We need the outer wall of a bench vacuum pump, open at front and back. Two flat panels, 188.4 x 96.4 mm with R25.2 corners, sit inside the openings with 0.6 mm of air all round; their outer faces are 78 mm apart. Both are bolted to angles spot-welded inside the roof and floor. The rear one has six upright slots of 44 x 2.5 mm about its centre.

From the centre, x along the length and y to the back: the roof takes a carrying handle with M3 threads at x ±47, y 0. The floor takes four M4 foot nuts with 5.4 mm shanks at (±55.5, ±21), an 11.5 mm exhaust spigot at (−58.5, 0), and countersunk M3 screws from below at (−8, 0) and (40, 0) that hold the pump's tray. Pulling the suction feet off the bench puts 230 N on the handle. About 20 W of heat must get out. We make 3,000 a year, and no press tool or mould may exceed 100 mm.

The tool limit rules out a moulded or drawn case, so this is a band of 1.2 mm DC01 steel: laser-cut flat, rolled at the corners and butt-welded underneath, where the seam is out of sight. Adding the panel gap and the sheet gives 192 x 100 mm outside, with R27 corners.

The handle load sets the thickness. Each screw pulls 115 N, 22 mm from the start of a corner. Taking the roof as a strip hinged there, 115 x 22 / 17.9 = 141 MPa on average across the screw hole, about DC01's least yield of 140, and more close to the screw. The ends are worse off: they take the pull 26.4 mm beyond that hinge, and their slots leave only 34 of the 78 mm, so in the bare band 115 x 26.4 / 8.16 = 372 MPa. The band alone is too weak, and relies on the panels, which tie roof to floor through the welded angles. How much they take off is not worked out, so it needs a pull test at 230 N with both panels bolted in.

Most of the 20 W leaves through the case's own 0.08 m², which at 10 W/m²K runs about 25 K warmer than the room. Three slots of 44 x 2.5 mm in each end, just below mid-height, let cool air in; it leaves warm by the rear panel's slots, which reach higher. The spigot hole is 11.8 mm, 0.3 over its mate. The tray's screw holes are countersunk from below. The whole band is powder-coated against damp benches.

The model, in FreeCAD:

```python
"""Shell. One plain rolled band, butt-welded underneath on a sizing plug and dressed flush."""

import FreeCAD as App
import Part
from FreeCAD import Vector

CLEAR_M3 = 3.4
SUNK_M3, SUNK_M3_D = 3.8, 5.4  # hole and countersink
CLINCH_M4 = 5.4
LENGTH, HEIGHT, CORNER, SHEET = 192, 100, 27, 1.2
DEPTH = 78  # over the panels' outer faces
FEET = [(x, y) for x in (-55.5, 55.5) for y in (-21, 21)]
EXHAUST_X = -58.5
VENT_L, VENT_W, VENT_PITCH, VENTS, VENT_DROP = 44, 2.5, 6, 3, 9
HANDLE_SCREW_X = 47
SPIGOT_D = 11.5
MOUNTS = [(x, y) for x in (-52, -4) for y in (-28.5, 28.5)]  # the pump's mounts, from PUMP_X; the tray's screws share their x
PUMP_X = 44
CHASSIS_SCREWS = [(x, 0) for x, _ in MOUNTS[::2]]
ROOF_HOLES = [(-HANDLE_SCREW_X, 0, CLEAR_M3), (HANDLE_SCREW_X, 0, CLEAR_M3)]
FLOOR_HOLES = [(x, y, CLINCH_M4) for x, y in FEET] + [(EXHAUST_X, 0, SPIGOT_D + 0.3)]


def rounded_block(length, height, radius):
    block = Part.makeBox(length, DEPTH, height, Vector(-length / 2, -DEPTH / 2, -height / 2))
    return block.makeFillet(radius, [e for e in block.Edges if e.BoundBox.YLength > DEPTH / 2])


def vent(z):
    x, y, r = -LENGTH, (VENT_L - VENT_W) / 2, VENT_W / 2
    a, b = Vector(x, -y, z - r), Vector(x, y, z - r)
    c, d = Vector(x, y, z + r), Vector(x, -y, z + r)
    outline = Part.Wire([
        Part.LineSegment(a, b).toShape(),
        Part.Arc(b, Vector(x, y + r, z), c).toShape(),
        Part.LineSegment(c, d).toShape(),
        Part.Arc(d, Vector(x, -y - r, z), a).toShape(),
    ])
    return Part.Face(outline).extrude(Vector(2 * LENGTH, 0, 0))


shell = rounded_block(LENGTH, HEIGHT, CORNER).cut(
    rounded_block(LENGTH - 2 * SHEET, HEIGHT - 2 * SHEET, CORNER - SHEET)
)
for holes, way in ((ROOF_HOLES, 1), (FLOOR_HOLES, -1)):
    for x, y, d in holes:
        shell = shell.cut(Part.makeCylinder(d / 2, HEIGHT, Vector(x, y, 0), Vector(0, 0, way)))
for i in range(VENTS):
    shell = shell.cut(vent(-VENT_DROP + (i - (VENTS - 1) / 2) * VENT_PITCH))
for x, y in CHASSIS_SCREWS:
    base = Vector(PUMP_X + x, y, -HEIGHT / 2)
    shell = shell.cut(Part.makeCylinder(SUNK_M3 / 2, 2 * SHEET, base))
    shell = shell.cut(Part.makeCone(SUNK_M3_D / 2, 0, SUNK_M3_D / 2, base))

result = shell
Part.show(result)
```
